- Carries both driven front wheels of a robotic mower and rocks 4 degrees each way under its nose.
- Datum: middle of the wheel axis; x forward, y left, z up.
- Pivot pin: 10 mm across, along x at z 10. A half clamp holds it from above with M4 screws at (0, ±17). Guide flanges stand 26.2 apart in x.
- Wheel shafts: 14 mm across, on the axis from |y| 76 outwards. Caps clamp them from below with M4 screws at (±12.5, ±79.5) and (±12.5, ±108).
- A 5.5 mm lead leaves each shaft's inner end and must run inwards and down.
- Springs, 19.2 inside and 22 outside, stand at (−3, ±93.5, 22), leaning 20 degrees forward.
- Magnets 6 × 3, tops at z 21, at (0, ±40).
- Loads: 275 N up on one wheel at |y| 168; 6.7 N m drive torque per wheel.
- Wet grass; 60,000 a year.

So many seats at fixed places, some of them tilted, call for a casting. Die-cast A380 forms them in one shot. The M4 holes are cored, then drilled and tapped, and paint protects the surface.

The middle is a channel open downwards, 26 mm wide with walls of about 4.5 mm. It fits between the guide flanges, and the wheel leads run inside it. The pin's groove weakens the centre, so a keel there deepens the section from 12 to 17 mm below the axis.

Each end is a block 35 mm wide with a half bore for the shaft. Two ribs run from the channel over the neck onto the block. Bending is worst at the pivot: 275 N × 168 mm = 46 N m over about 900 mm³ is 51 MPa, well under the alloy's yield.

The spring seats are cut square to the 20 degree lean, with a spigot inside each coil. Low bosses hold the magnets.

The part in CadQuery (millimetres):

```python
"""Front beam."""

import math
import cadquery as cq

CAST_DRAFT = 2  # degrees, on die castings
SIDES = (1, -1)  # left, right
WHEELBASE, WHEEL_D = 430, 180
AXLE_Z = WHEEL_D / 2


def tan(degrees):
    return math.tan(math.radians(degrees))


def paired(places):
    """Each place and its twin on the other side."""
    return [(x, s * y) for x, y in places for s in SIDES]


FLOOR_Z = 100
BEAM_W, BEAM_TOP, BEAM_LOW, BEAM_KEEL, CAST_WALL = 26, FLOOR_Z - AXLE_Z, -12, -17, 4.5
CLAMP_IN, CLAMP_OUT, CLAMP_W, CLAMP_TOP, NECK_TOP, NECK_RIB = 74, 113, 35, 12, 16, 5
CLAMP_SCREWS = [(x, y) for x in (-12.5, 12.5) for y in (CLAMP_IN + 5.5, CLAMP_OUT - 5)]
AXLE_BORE = 7
CLAMP_D = 14
NECK_Y = 69
PIVOT_D = 10
SADDLE_SCREW_Y = 17
AXLE_MAGNETS, AXLE_MAGNET_TOP = paired([(0, 40)]), 21  # (x, y) of the magnets, and the height of their tops
TOWER_Y, TOWER_LEAN, SPRING_FOOT = 93.5, 20, (WHEELBASE - 3, AXLE_Z + 22)  # (x, z) where the spring stands on the beam, from the ground under the rear axle
HUB_Y = 114
AXLE_IN = -38


def peg(d, z0, z1, places, draft=CAST_DRAFT):
    """Round posts of diameter d at z0, narrowing by their draft toward z1."""
    return cq.Workplane("XY", origin=(0, 0, z0)).pushPoints(places).circle(d / 2).extrude(z1 - z0, taper=draft)


def bore(d, z0, z1, places):
    return peg(d, z0, z1, places, 0)


def lengthwise(profile, half):
    """A cross section (y, z) drawn to half the length on each side."""
    return cq.Workplane("YZ").polyline(profile).close().extrude(half, both=True)


def along_y(d, y0, y1):
    return cq.Workplane("XZ", origin=(0, y1, 0)).circle(d / 2).extrude(y1 - y0)


def room(length, width, top, inset, y=0):
    """A hollow open below, narrowing by its draft up to its top, where it is inset."""
    low = BEAM_KEEL - 1
    grow = 2 * ((top - low) * tan(CAST_DRAFT) - inset)
    return cq.Workplane("XY", origin=(0, y, low)).rect(length + grow, width + grow).extrude(top - low, taper=CAST_DRAFT)


clamp_y = (CLAMP_IN + CLAMP_OUT) / 2
seat = (SPRING_FOOT[0] - WHEELBASE, TOWER_Y, SPRING_FOOT[1] - AXLE_Z)
at, tip = [(seat[0], TOWER_Y)], seat[2] + 10

# the channel, widest at its parting, z = 0
channel = cq.Workplane("XY").rect(BEAM_W, 2 * CLAMP_IN - 2).extrude(BEAM_TOP, taper=CAST_DRAFT)
channel = channel.union(cq.Workplane("XY").rect(BEAM_W, 2 * CLAMP_IN - 2).extrude(BEAM_LOW, taper=CAST_DRAFT))
keel = (  # makes up for the pin's groove
    cq.Workplane("XY")
    .rect(BEAM_W, 70)
    .extrude(BEAM_KEEL, taper=CAST_DRAFT)
    .intersect(lengthwise([(-30, BEAM_LOW + 1), (-10, BEAM_KEEL), (10, BEAM_KEEL), (30, BEAM_LOW + 1)], BEAM_W))
)

# a ribbed neck and a clamp block at each end
ramp = lengthwise(
    [(CLAMP_IN - 9, 0), (CLAMP_IN + 22, 0), (CLAMP_IN + 22, CLAMP_TOP - 1), (CLAMP_IN + 6, NECK_TOP), (CLAMP_IN, NECK_TOP), (CLAMP_IN - 3, BEAM_TOP - 1)],
    BEAM_W,
)
ribs = (
    cq.Workplane("XY", origin=(0, CLAMP_IN + 9.5, BEAM_TOP - 1))
    .pushPoints([(s * NECK_RIB, 0) for s in SIDES])
    .rect(NECK_RIB, 27)
    .extrude(NECK_TOP - BEAM_TOP + 2, taper=CAST_DRAFT)
)
neck = (
    cq.Workplane("XY", origin=(0, CLAMP_IN - 1, 0))
    .rect(BEAM_W - 0.6, 10)
    .extrude(CLAMP_TOP, taper=CAST_DRAFT)
    .union(ribs)
    .intersect(ramp)
)
clamp = (
    cq.Workplane("XY", origin=(0, clamp_y, 0))
    .placeSketch(cq.Sketch().rect(CLAMP_W, CLAMP_OUT - CLAMP_IN).vertices().fillet(4))
    .extrude(CLAMP_TOP, taper=CAST_DRAFT)
)

# spring seats
above_seat = cq.Workplane(cq.Plane(origin=seat, xDir=(0, 1, 0), normal=(tan(TOWER_LEAN), 0, 1))).rect(80, 80).extrude(40)
tower = peg(24, CLAMP_TOP - 1, tip, at).cut(above_seat).union(peg(18.3, NECK_TOP, tip, at, 12))

end = neck.union(clamp).union(tower)
beam = channel.union(keel).union(end).union(end.mirror("XZ"))
beam = beam.union(peg(11, BEAM_TOP - 1, AXLE_MAGNET_TOP, AXLE_MAGNETS))

# the channel's room
start = PIVOT_D - 1
step = lengthwise([(NECK_Y, 0), (NECK_Y + 40, 0), (NECK_Y + 40, BEAM_TOP), (NECK_Y - BEAM_TOP * tan(3), BEAM_TOP)], 20)
end_room = room(
    BEAM_W - 2 * CAST_WALL, CLAMP_IN + 1 - start, BEAM_TOP - CAST_WALL, 0.6, (CLAMP_IN + 1 + start) / 2
).cut(step)
beam = beam.cut(end_room).cut(end_room.mirror("XZ"))
beam = beam.cut(room(BEAM_W - 2 * CAST_WALL, 2 * SADDLE_SCREW_Y - 10, 1, 0.9))

# saddle screw posts, magnet seats and the pivot pin's groove
saddle_screws = paired([(0, SADDLE_SCREW_Y)])
beam = beam.union(peg(9, BEAM_TOP - 1, 0, saddle_screws))
beam = beam.cut(bore(6.1, AXLE_MAGNET_TOP - 3, AXLE_MAGNET_TOP, AXLE_MAGNETS))
beam = beam.cut(peg(5, 0, AXLE_MAGNET_TOP - 6, AXLE_MAGNETS))
beam = beam.cut(cq.Workplane("YZ", origin=(0, 0, BEAM_TOP)).circle(PIVOT_D / 2).extrude(20, both=True))

# M4, tapped through
beam = beam.cut(bore(4, -1, CLAMP_TOP + 0.5, paired(CLAMP_SCREWS)))
beam = beam.cut(bore(4, -1, BEAM_TOP + 0.5, saddle_screws))

# the shaft's seat, the way for the wheel's lead, the pockets beside it, and the hollow of the spring seat
shaft_seat = along_y(CLAMP_D, HUB_Y + AXLE_IN - 0.5, CLAMP_OUT + 1)
lead_way = along_y(AXLE_BORE + 1, NECK_Y - 2, CLAMP_OUT)
pockets = (
    cq.Workplane("XY", origin=(0, clamp_y, -0.1))
    .pushPoints([(x * 1.02, 0) for x, _ in CLAMP_SCREWS[::2]])
    .placeSketch(cq.Sketch().rect(5, 17).vertices().fillet(1.5))
    .extrude(CLAMP_TOP - CAST_WALL + 0.1, taper=3)
)
tower_hollow = peg(12 + 2 * tan(5), -1, tip - 3.5, at, 5)
for hollow in (shaft_seat, lead_way, pockets, tower_hollow):
    beam = beam.cut(hollow, clean=False).cut(hollow.mirror("XZ"), clean=False)

result = beam
```
